People slide a spirit burner in and out beneath a hanging coffee flask, and this part carries the burner's glass jar and gives them something to pull. The jar is 69.6 mm across and 31 mm high to its shoulder, varies as pressed glass does, weighs about 0.2 kg full, and must stay put when the burner is moved yet come out for cleaning. It travels on the table between two legs 92 mm apart and 10 mm high that end 27 mm in front of the flask's axis, where the burner stands; it may reach 70 mm in front of that axis, must stay below the jar's shoulder, where a metal screen sits, and has the flame about 67 mm above the jar's underside. Yearly need: 50,000.

A shallow cup with a tab suits injection moulding, and polypropylene stands up to spirit. The flame is some 40 mm above its rim with a metal screen between, but the temperature still has to be tested.

Glass varies too much for a close bore, so the jar touches only three half-round ribs. They stand on a 69.3 mm circle, 0.15 mm a side tight, and the 2 mm wall between them gives. The ribs taper over their top 3 mm to lead the jar in.

The cup is 75 mm across at the floor and 79 mm at its lip, so it passes the legs with about 8 mm a side. It is 29 mm high, below the jar's shoulder. It widens upward throughout and leaves the mould without slides.

The tab is an upright fin, 4 mm thick and 21 mm high, with a 7 mm rim along the top for the fingers. It ends 61.5 mm from the axis, 34 mm beyond the legs.

The model, in CadQuery:

```python
"""Burner holder."""

import cadquery as cq

EDGE = 0.5
HOLDER_R, HOLDER_H, HOLDER_WALL, TAB_X, TAB_Z, TAB_H, TAB_T, TAB_RIM_W, TAB_RIM_H = 37.5, 29, 2, -61, 7, 21, 4, 7, 2
JAR_R = 34.8
JAR_RIBS, JAR_RIB_R, JAR_RIB_H, JAR_RIB_TIGHT = 3, 1.2, 23, 0.15  # the jar is pushed in between them, and the wall gives


def revolved(corners):
    """A solid about Z from a section (r, z)."""
    return cq.Workplane("XZ").polyline(corners).close().revolve(360, (0, 0, 0), (0, 1, 0))


inner = HOLDER_R - HOLDER_WALL
holder = (
    revolved([(0, 0), (HOLDER_R, 0), (HOLDER_R + 0.7, HOLDER_H - 4), (HOLDER_R + 2, HOLDER_H - 3.5), (HOLDER_R + 2.1, HOLDER_H), (0, HOLDER_H)])
    .edges(cq.selectors.RadiusNthSelector(-2)).fillet(0.8)
    .edges(">Z").fillet(1)
    .edges("<Z").fillet(3)
)

tab_length = -TAB_X - inner + 2
tab = (
    cq.Workplane("XY", origin=(TAB_X + tab_length / 2, 0, TAB_Z + TAB_H))
    .placeSketch(cq.Sketch().rect(tab_length, TAB_T).vertices().fillet(1.2))
    .extrude(-TAB_H, taper=1)
)
tab_rim = (  # a rim along the tab's top
    cq.Workplane("XY", origin=(TAB_X - EDGE + tab_length / 2, 0, TAB_Z + TAB_H))
    .placeSketch(cq.Sketch().rect(tab_length, TAB_RIM_W).vertices().fillet(1.2))
    .extrude(-TAB_RIM_H, taper=1)
)

cavity = (
    revolved([(0, HOLDER_WALL), (inner, HOLDER_WALL), (inner + 0.8, HOLDER_H), (0, HOLDER_H)])
    .edges("<Z").fillet(1)
)

# ribs with a lead-in
rib = revolved([(0, HOLDER_WALL - 0.5), (JAR_RIB_R, HOLDER_WALL - 0.5), (JAR_RIB_R, JAR_RIB_H - 3), (0.3, JAR_RIB_H), (0, JAR_RIB_H)])
ribs = (
    cq.Workplane("XY")
    .polarArray(JAR_R - JAR_RIB_TIGHT + JAR_RIB_R, 0, 360, JAR_RIBS)
    .eachpoint(lambda loc: rib.val().moved(loc))
)

result = holder.union(tab).union(tab_rim).cut(cavity).union(ribs)
```
